- Outer side panel of a turning tote extractor on a mobile robot. It hides a telescopic arm and keeps hands out. The left side has a mirror image.
- Datum: floor under the drive axle, lift down; x across, y back, z up.
- Six M5 standoffs end at x 284: y 75, 400 and 690, z 425 and 580. They stand on a fixed wall that fills x 241 to 249, y 42.5 to 758.5 and z 322 to 605.
- The arm slides out forward past y 40. It reaches x 236 and z 602.
- A rear cover closes the tail between the side panels. Its profile steps from y 775 below z 380 to y 760 above z 410, and it covers the top behind y 640.
- A safety edge, 15 wide and 706 long, is glued under the lower rim at z 317.
- No corner may lie more than 827 from the datum in plan, or 472 from the turning axis at y 400.
- Hirers knock it. 200 a year.

Light matters on a part that is lifted and swung, so this is 5052-H32 sheet, 1.5 thick, cut and bent, then painted. Flat, it would drum and dent. Flanges on the top, front and lower edges stiffen it, and each has a second job.

The top flange runs in to x 237 and the front one to x 239, which closes the gap beside the arm but leaves it free to slide. The lower flange is 22 wide and gives the safety edge its seat.

The outer face lies at x 285.5, directly on the standoffs. That puts the tail's corner 826 from the robot's middle and 471 from the turning axis, both 1 inside the limit, so the standoffs can't grow. The rear edge follows the tail's profile and laps over the rear cover. Six screws free the panel when it has to be replaced, once its safety edge's cable is off.

CAD program (CadQuery, mm):

```python
"""Right arm cover."""

import cadquery as cq

EXTRACTOR_Y, EXTRACTOR_Z, TAIL_Y, TAIL_Z = (40, 760), (317, 610), 775, (380, 410)  # the tail's corners stay within 827 of the datum and 472 of the turning axis
WALL_X, WALL_T, SHEET_T, STANDOFF_L = 241, 8, 1.5, 35  # the fixed wall's inner face and thickness, this sheet's thickness, the standoffs' length
WALL_OUT = WALL_X + WALL_T
EXTRACTOR_HALF = WALL_OUT + STANDOFF_L + SHEET_T
RIM_FLANGE = 22  # the covers turn in along their lower rim, and carry safety edges there
ARM_COVER_SCREWS = [(y, z) for y in (75, 400, 690) for z in (425, 580)]
KNUCKLE_OUT = 236
CLEAR = {3: 3.4, 4: 4.5, 5: 5.5, 6: 6.6, 8: 9, 10: 11, 12: 13.5}


def fold(line, t, plane, start, end, r):
    """Sheet with one square bend to the left: its outer face runs along line, the bend has the inner radius r."""
    a, corner, b = [cq.Vector(*p) for p in line]
    u, v = (corner - a).normalized(), (b - corner).normalized()
    outer, inner = corner - u * (r + t), corner - u * t + v * (r + t)
    tip, foot = b - u * t, a + v * t
    return (
        cq.Workplane(plane)
        .workplane(offset=start)
        .moveTo(a.x, a.y)
        .lineTo(outer.x, outer.y)
        .tangentArcPoint(((u + v) * (r + t)).toTuple())
        .lineTo(b.x, b.y)
        .lineTo(tip.x, tip.y)
        .lineTo(inner.x, inner.y)
        .tangentArcPoint(((u + v) * -r).toTuple())
        .lineTo(foot.x, foot.y)
        .close()
        .extrude(end - start)
    )


HOOD_START_Y, RIM_END_Y = 640, TAIL_Y - RIM_FLANGE - 1  # where the tail cover takes over the top, and the lower rim

(front, back), (low, high), x, r = EXTRACTOR_Y, EXTRACTOR_Z, EXTRACTOR_HALF, 3
bend = r + SHEET_T + 1

edge = [
    (TAIL_Y, low), (TAIL_Y, TAIL_Z[0]), (back, TAIL_Z[1]), (back, high),
    (HOOD_START_Y + 2, high), (HOOD_START_Y + 2, high - bend), (front + bend, high - bend),
    (front + bend, low + bend), (RIM_END_Y + 3, low + bend), (RIM_END_Y + 3, low),
]
cover = (
    cq.Workplane("YZ")
    .workplane(offset=x - SHEET_T)
    .polyline(edge)
    .close()
    .extrude(SHEET_T)
    .edges("|X")
    .filter(lambda e: e.Center().y > back - 1)  # the tail's four corners
    .fillet(r + SHEET_T)
)

cover = (
    cover
    .union(fold([(x, high - 20), (x, high), (KNUCKLE_OUT + 1, high)], SHEET_T, "XZ", -HOOD_START_Y + 1, -front - bend, r))
    .union(fold([(x - RIM_FLANGE, low), (x, low), (x, low + 20)], SHEET_T, "XZ", -RIM_END_Y, -front - bend, r))
    .union(fold([(WALL_X - 2, front), (x, front), (x, front + 20)], SHEET_T, "XY", low + bend, high - bend, r))
)

screws = (
    cq.Workplane("YZ")
    .workplane(offset=x - SHEET_T)
    .pushPoints(ARM_COVER_SCREWS)
    .circle(CLEAR[5] / 2)
    .extrude(SHEET_T)
)

result = cover.cut(screws)
```
